Each wrist motor of a robot arm hangs in a window in the forearm's side and drives a toothed belt. A carrier must hold the motor and let the belt be tightened.

Datum: the motor axis; x runs along the belt.

- Motor: 40 mm square, pilot 30 mm across and 2.5 mm high, four M3 threads on a 46 mm circle at 45° to x.
- Forearm: window 43 mm high; four M3 threads at x = ±10, y = ±26.
- Belt adjustment: 2 mm each way along x.
- The pulley starts 5.5 mm above the forearm's face.
- A cover leaves 63 mm across y.
- Belt pull from peak torque: 86 N.
- Dry; 2,000 a year.

Since the window is taller than the motor, something has to bridge it. A flat plate, 42 × 61 mm, does so and stays within the 63 mm under the cover.

Steel DC01, 3.04 mm thick, is enough for an 86 N belt pull. It takes in the whole 2.5 mm pilot and still ends 2.5 mm below the pulley. The central hole is 30.3 mm, so the motor drops in freely, and four 3.4 mm holes take its screws.

The forearm screws pass through slots 3.4 mm wide with 4 mm between their end centres. That gives the 2 mm each way: slide the plate, tension the belt, tighten. All openings are cut by laser in one pass, so the part needs only deburring and zinc plating.

The model, in OpenSCAD:

```openscad
// Motor plate.

$fn = 96;

CLEARANCE = 3.4;  // M3
WRIST_MOTOR_PCD = 46;
WRIST_MOTOR_PILOT = 30;
MOTOR_PLATE = [42, 61];
MOTOR_PLATE_R = 4;
MOTOR_PLATE_T = 3.04;
MOTOR_PLATE_SCREWS = [20, 52];
TENSION = 2;
eps = 0.01;

module ring(pcd, count) {
    for (k = [0 : count - 1])
        rotate(180 / count + 360 * k / count)
            translate([pcd / 2, 0])
                children();
}

module corners(size) {
    for (i = [-1, 1], j = [-1, 1])
        translate([i * size.x / 2, j * size.y / 2])
            children();
}

module rounded_rectangle(size, r) {
    offset(r = r)
        square([size.x - 2 * r, size.y - 2 * r], center = true);
}

module slot(separation, d) {
    hull()
        for (i = [-1, 1])
            translate([i * separation / 2, 0])
                circle(d = d);
}

module plate() {
    linear_extrude(height = MOTOR_PLATE_T)
        difference() {
            rounded_rectangle(MOTOR_PLATE, MOTOR_PLATE_R);
            circle(r = WRIST_MOTOR_PILOT / 2 + 0.15);
            ring(WRIST_MOTOR_PCD, 4)
                circle(d = CLEARANCE);
            corners(MOTOR_PLATE_SCREWS)
                slot(2 * TENSION, CLEARANCE);
        }
}

plate();
```
